- Links two drives in a humanoid's shoulder: the first swings the arm forward, the second lifts it sideways.
- Datum: centre of the first drive's output face, on x = 0; x outward, y forward, z up.
- First drive: 12 mm pilot, eight M4 threads on 29 mm.
- Second drive: 64 mm drum along y, centred at x = 41, z = 0. Its housing face lies on y = -22 and looks back, with a 46 mm pilot boss and eight M3 threads on 54 mm. The drum runs forward to y = 28. Its output turns the arm at y = -28.
- Load: 8 kg on an arm that reaches 0.5 m beyond the second axis, or 42 N m at the datum. Each drive can peak at 74 N m.
- Make it fit left and right: 100 a year.

Only 9 mm lies between the first drive's face and the second drive's drum. I use that gap fully: a block on the output face is hollowed to a 65 mm cradle round the drum, and is 8.5 mm thick at its thinnest.

The M4 screws clamp 2.5 mm at the bottom of deep recesses. Their heads end at x = 6.5, so the drum goes in after them without touching.

The block is 42 mm high and runs along the drum for 43 mm, to y = 21. At the back it joins a 5 mm plate that seats the second drive. The plate's outline runs from the block's full height to a 32 mm radius round the drum. Its M3 heads are sunk 3 mm, because the arm turns 1 mm behind it.

Block and plate are one piece of milled 7075, so the 42 N m crosses no screwed corner. Top and bottom are alike, so it can be turned over for the other arm.

CAD program (CadQuery, mm):

```python
"""Shoulder bracket."""

import math
import cadquery as cq

LEAD_IN = 0.4  # chamfer of bores, pilots and shaft ends
CLEARANCE = {2: 2.4, 2.5: 2.9, 3: 3.4, 4: 4.5, 5: 5.5, 6: 6.6}
COUNTERBORE = {2: 4.3, 2.5: 5.1, 3: 6.1, 4: 7.6, 5: 9.2, 6: 10.7}

# The size 17 drive
pilot = 12
outside, boss, plate = 64, 46, 5
mount, output = (8, 3, 54), (8, 4, 29)  # screw count, thread, bolt circle
face = plate + 1  # the output's face
back = -50
mount_grip, output_grip = plate - mount[1], 2.5

SHOULDER_ROLL_X = 41


def make_shoulder_bracket():
    """Turned by the pitch drive; cradles the roll drive."""
    seat = (face + back) / 2
    thickness = 15

    bracket = (
        cq.Workplane("YZ")
        .moveTo(0, 21)
        .lineTo(seat, 21)
        .lineTo(seat, -21)
        .lineTo(0, -21)
        .threePointArc((21, 0), (0, 21))
        .close()
        .extrude(thickness)
    )
    roll_seat = cq.Workplane("XZ", origin=(SHOULDER_ROLL_X, seat, 0))
    bracket = bracket.cut(roll_seat.circle((outside + 1) / 2).extrude(seat - 21))

    # Plate round the roll drive, its sides tangent to the rim
    tangent = math.atan2(21, -SHOULDER_ROLL_X) + math.asin(32 / math.hypot(SHOULDER_ROLL_X, 21))
    u, v = SHOULDER_ROLL_X + 32 * math.sin(tangent), -32 * math.cos(tangent)
    bracket = bracket.union(
        cq.Workplane("XZ", origin=(0, seat, 0))
        .moveTo(0, 21)
        .lineTo(0, -21)
        .lineTo(u, -v)
        .threePointArc((SHOULDER_ROLL_X + 32, 0), (u, v))
        .close()
        .extrude(plate)
    )

    # Pilot bore and screw holes of the flange that the pitch drive's output turns
    bracket = (
        bracket.copyWorkplane(cq.Workplane("YZ", origin=(thickness, 0, 0)))
        .hole(pilot)
        .polarArray(output[2] / 2, 180 / output[0], 360, output[0])
        .cboreHole(CLEARANCE[output[1]], COUNTERBORE[output[1]], thickness - output_grip)
    )
    bracket = bracket.edges(
        cq.selectors.BoxSelector((-0.1, -7, -7), (0.1, 7, 7), boundingbox=True)
    ).chamfer(LEAD_IN)

    # Pilot bore and screw holes of the plate that the roll drive's housing seats on
    bracket = (
        bracket.copyWorkplane(cq.Workplane("XZ", origin=(SHOULDER_ROLL_X, seat - plate, 0)))
        .hole(boss, plate)
        .polarArray(mount[2] / 2, 180 / mount[0], 360, mount[0])
        .cboreHole(CLEARANCE[mount[1]], COUNTERBORE[mount[1]], plate - mount_grip, plate)
    )
    reach = boss / 2 + 1
    return bracket.edges(
        cq.selectors.BoxSelector(
            (SHOULDER_ROLL_X - reach, seat - 0.1, -reach),
            (SHOULDER_ROLL_X + reach, seat + 0.1, reach),
            boundingbox=True,
        )
    ).chamfer(LEAD_IN)


result = make_shoulder_bracket()
```
